Inner end cover of a rover's hub motor, turning with the wheel round a fixed 17 mm axle. Four a rover, 8 a year.

Distances run outward along the axle from the tyre's inner face, in mm.
- Motor shell: end face at 5, 96 across, bore 72, four M4 threads on a 82 circle.
- Ball bearing 17 × 35 × 10, from 11 to 21. Its outer ring turns under the load and must not creep.
- Shaft seal 17 × 30 × 7, on the inner side of the bearing. It is pressed in last, from the inner side.
- A fixed fitting, 62 across, ends at 2.
- The rim leaves a recess 104.8 across.

In a landing 600 N acts at 52.5, and the other bearing is centred at 92. Mud and wet soil reach this side. Bearing and shell must run true to each other, because the shell carries the other bearing and the ring gear of the motor's gearbox. At its rated torque the motor warms the bearing seats by 40 K.

Running true decides the process. The shield is turned from 6061-T6, with the 71.96 mm pilot for the shell and the bearing seat cut in one chucking.

The bearing takes 600 × (92 − 52.5) / 76 = 312 N. Its seat is 34.98 mm, 0.02 tight, because the outer ring would creep in a loose one. Aluminium grows more than steel, here by 35 × 11.5 × 10⁻⁶ × 50 = 0.02 mm in 50 K, which uses up the press. The rated torque gives 40 K and a higher one more, so the ring is also fitted with retaining compound for 150 °C. A boss of 44 mm leaves 4.5 mm of wall round it. The seal's bore is 30 mm, so the step between the two is also the bearing's shoulder. The bore is 8 mm deep: the seal sits flush and stays 1 mm off the bearing.

Against mud, the inner face is recessed 3 mm over a diameter of 68. The fixed fitting reaches 2 mm into it, so dirt has to turn a corner before it meets the seal.

The flange is 104 mm across and 5 mm thick. Its four M4 screws are countersunk, which keeps the face smooth.

The model, in build123d:

```python
"""Inner shield."""

from collections import namedtuple
from math import cos, radians, sin
from build123d import *

Z = Vector(0, 0, 1)
PITCH = {3: 0.5, 4: 0.7, 5: 0.8, 6: 1, 8: 1.25, 10: 1.5}
CLEAR = {3: 3.4, 4: 4.5, 5: 5.5, 6: 6.6, 8: 9, 10: 11}
LEAD_IN = 0.5
SHELL_PILOT = 72
SHIELD_D, SHIELD_T, SHIELD_PCD = 104, 5, 82
WHEEL_BEARING, WHEEL_SEATS, WHEEL_SEAL, WHEEL_PRESS = (17, 35, 10), (11, 87), (17, 30, 7), 0.02  # 6003 with C3 play in N7 seats
Bore = namedtuple("Bore", "at way d depth kind through sink", defaults=("plain", True, 0))


def ring(pcd, count, start=0):
    return [(pcd / 2 * cos(a), pcd / 2 * sin(a)) for a in (radians(start + 360 * k / count) for k in range(count))]


def sunk(point, way, m, depth):
    """Clearance hole with a countersink for ISO 10642."""
    return Bore(point, way, CLEAR[m], depth, sink=2.24 * m)


def drill(holes):
    """Cuts holes in the part at hand. A blind thread is drilled three pitches deeper."""
    tools = []
    for h in holes:
        mouth = Plane(Vector(h.at), z_dir=Vector(h.way))
        tools.append(Solid.make_cylinder(h.d / 2, h.depth, mouth))
        if h.kind == "tap" and not h.through:
            tools.append(Solid.make_cylinder((h.d - PITCH[h.d]) / 2, h.depth + 3 * PITCH[h.d], mouth))
        if h.sink:
            tools.append(Solid.make_cone(h.sink / 2, h.d / 2, (h.sink - h.d) / 2, mouth))
        if h.kind == "ream" and h.through:
            tools.append(Solid.make_cone(h.d / 2, h.sink / 2, (h.sink - h.d) / 2, mouth.offset(h.depth - (h.sink - h.d) / 2)))
        elif h.kind == "ream":
            tools.append(Solid.make_cone(h.d / 2, 0, 0.3 * h.d, mouth.offset(h.depth)))  # the drill's point
    add(tools, mode=Mode.SUBTRACT)


def broken(profile, edge=LEAD_IN):
    """A turned profile (radius, z; anticlockwise) with its square outer corners chamfered."""
    out = []
    for a, b, c in zip(profile[-1:] + profile[:-1], profile, profile[1:] + profile[:1]):
        a, b, c = Vector(a), Vector(b), Vector(c)
        u, v = b - a, c - b
        size = min(edge, u.length / 3, v.length / 3)
        if b.X > 0 and u.cross(v).Z > 0 and abs(u.dot(v)) < 1e-6 and size >= 0.2:
            size = int(size * 10 + 1e-6) / 10
            out += [b - u.normalized() * size, b + v.normalized() * size]
        else:
            out.append(b)
    return [(round(p.X, 4), round(p.Y, 4)) for p in out]


def half_section(profile):
    with BuildSketch(Plane.XZ) as section:
        Polygon(*profile, align=None)
    return section.sketch


WHEEL_SEAT_R = (WHEEL_BEARING[1] - WHEEL_PRESS) / 2
COLLAR_Z = WHEEL_SEATS[0] + WHEEL_BEARING[2]
SHIELD_SCREWS = ring(SHIELD_PCD, 4, 45)
SHIELD_BOSS = 22
INNER_SHIELD = broken([
    (34, 0), (SHIELD_D / 2, 0), (SHIELD_D / 2, SHIELD_T), (SHELL_PILOT / 2 - 0.02, SHIELD_T), (SHELL_PILOT / 2 - 0.02, SHIELD_T + 2.5), (SHIELD_BOSS, SHIELD_T + 2.5), (SHIELD_BOSS, COLLAR_Z),
    (WHEEL_SEAT_R, COLLAR_Z), (WHEEL_SEAT_R, WHEEL_SEATS[0]), (WHEEL_SEAL[1] / 2, WHEEL_SEATS[0]), (WHEEL_SEAL[1] / 2, 3), (34, 3)])
INNER_SHIELD_HOLES = [sunk((*p, 0), Z, 4, SHIELD_T) for p in SHIELD_SCREWS]
profile = INNER_SHIELD
holes = INNER_SHIELD_HOLES

with BuildPart() as part:
    revolve(half_section(profile), Axis.Z)
    if holes:
        drill(holes)

result = part.part
```
